Design the corner post for the lower half of a showroom robot cell. Heights are from the floor.

- A levelling foot, M6 with 12 mm of thread, holds the post's lower end at 3 mm. Its upper end is at 723 mm, where a plate and the next post are held by an M6 bolt on the post's axis, 7 mm of thread.
- Rails 40 mm wide meet two adjoining inner faces, 20 mm from the axis, centred at 124 and 687 mm. Each is held by an M6 bolt with 7 mm of thread, whose shoulder seats 9 mm below the face. Both rails of a corner are at the same height.
- Panel gaskets and fixings on those two faces need grooves with an 8.2 mm mouth, 9 mm deep.
- The frame is earthed through its joints, so bare metal must meet at the post's threads and ends.

Visitors brush against the two outer sides. Worst load: 450 N down, with 15 N m of bending at the upper rails. We need 40 a year.

The load is small; the joints and the visitors shape this post. It is sawn 720 mm long from a 6063-T6 extrusion, which gives both grooves along the whole length without milling.

The two inner faces are flat and slotted. The outer two bow out by 5 mm and meet in a 14 mm radius, so visitors touch no groove, and no sharp corner there. The two edges where the bowed sides meet the inner faces would be sharp, at 118 degrees, and a hand can reach them between the rails, so the die rounds them by 1 mm. That takes only 0.6 mm from the 37 mm width on which each rail seats, beside the 3 mm chamfer.

M6 threads start at the groove floors, 11 mm from the axis, at 121 and 684 mm from the lower end. Two bolts cross at each height. With 7 mm of thread each ends 4 mm from the axis, so it misses the other's 3 mm radius by more than 1 mm.

The extrusion's 5 mm core is already the tapping size for M6. It is tapped 14 mm deep for the foot and 10 mm deep at the top. A jig places all the holes. The threads and the sawn ends are masked when the post is anodised, so that they stay bare and carry the earth.

The model, in CadQuery:

```python
"""Base post. Its lower end is z = 0, 3 mm above the floor, and its slotted inner faces look along +x and +y."""

import cadquery as cq

PROFILE, PROFILE_WALL, WIDE_RAIL, POST_BULGE, POST_ROUND, POST_CHAMFER = 40, 2.5, 80, 5, 14, 3
POST_EDGE = 1  # rounds the edges where the bowed sides meet the inner faces
SLOT = 8.2
SLOT_DEPTH = 9
SLOT_CAVITY = 15
POST_CORE = 5
POST_BOSS = 7.5
CAP_T, FOOT_H = 4, 3
SILL_TOP = 727
LOW_RAIL_Z = 124
SILL_Z = SILL_TOP - WIDE_RAIL / 2
SLOT_FLOOR = PROFILE / 2 - SLOT_DEPTH
THREAD = 6
BASE_POST = SILL_TOP - CAP_T - FOOT_H
length = BASE_POST
h = PROFILE / 2


def post_outline(inset=0):
    """The post's bowed body, with all its sides moved in by the inset."""
    bow = (h**2 + POST_BULGE**2) / (2 * POST_BULGE)
    centre = bow - h - POST_BULGE
    corner = h - inset - 2 * PROFILE
    return (
        cq.Workplane("XY")
        .box(2 * PROFILE, 2 * PROFILE, length, centered=False)
        .translate((corner, corner, 0))
        .intersect(cq.Workplane("XY").center(centre, 0).circle(bow - inset).extrude(length))
        .intersect(cq.Workplane("XY").center(0, centre).circle(bow - inset).extrude(length))
        .edges("|Z").edges("<(1,1,0)").fillet(POST_ROUND - inset)
    )


def post_chambers():
    core, lip = POST_BOSS, SLOT_CAVITY / 2 + PROFILE_WALL
    middle = (
        cq.Workplane("XY")
        .polyline([(-core, -core / 2), (-core / 2, -core), (SLOT_FLOOR - 1, -core), (SLOT_FLOOR + 2.5, -lip), (h, -lip), (h, h), (-lip, h), (-lip, SLOT_FLOOR + 2.5), (-core, SLOT_FLOOR - 1)])
        .close()
        .extrude(length)
    )
    web = cq.Workplane("XY").rect(2 * PROFILE, PROFILE_WALL).extrude(length).rotate((0, 0, 0), (0, 0, 1), 45)
    return post_outline(PROFILE_WALL).cut(middle).cut(web)


def post_slot():
    """A T-slot whose mouth looks along +x."""
    half = [(1, SLOT / 2), (-PROFILE_WALL, SLOT / 2), (-PROFILE_WALL, SLOT_CAVITY / 2), (-5.5, SLOT_CAVITY / 2), (-SLOT_DEPTH, SLOT / 2)]
    return (
        cq.Workplane("XY")
        .polyline([*half, *[(u, -v) for u, v in reversed(half)]])
        .close()
        .extrude(length)
        .translate((h, 0, 0))
    )


slot = post_slot()
profile = (
    post_outline()
    .edges("|Z").edges(">(1,1,0)").chamfer(POST_CHAMFER)
    .edges("|Z").edges(">(1,-1,0) or <(1,-1,0)").fillet(POST_EDGE)
    .cut(post_chambers())
    .cut(slot)
    .cut(slot.rotate((0, 0, 0), (0, 0, 1), 90))
    .cut(cq.Workplane("XY").circle(POST_CORE / 2).extrude(length))
)

# Threads for the connector bolts of the rails, and in the core at the top and the foot.
rails = [(0, LOW_RAIL_Z - FOOT_H), (0, SILL_Z - FOOT_H)]
bolt_depth = SLOT_FLOOR + POST_BOSS
top_depth, foot_depth = 10, 14
profile = (
    profile
    .cut(cq.Workplane("YZ", origin=(SLOT_FLOOR, 0, 0)).pushPoints(rails).circle(THREAD / 2).extrude(-bolt_depth))
    .cut(cq.Workplane("XZ", origin=(0, SLOT_FLOOR, 0)).pushPoints(rails).circle(THREAD / 2).extrude(bolt_depth))
    .cut(cq.Workplane("XY", origin=(0, 0, length)).circle(THREAD / 2).extrude(-top_depth))
    .cut(cq.Workplane("XY").circle(THREAD / 2).extrude(foot_depth))
)

result = profile
```
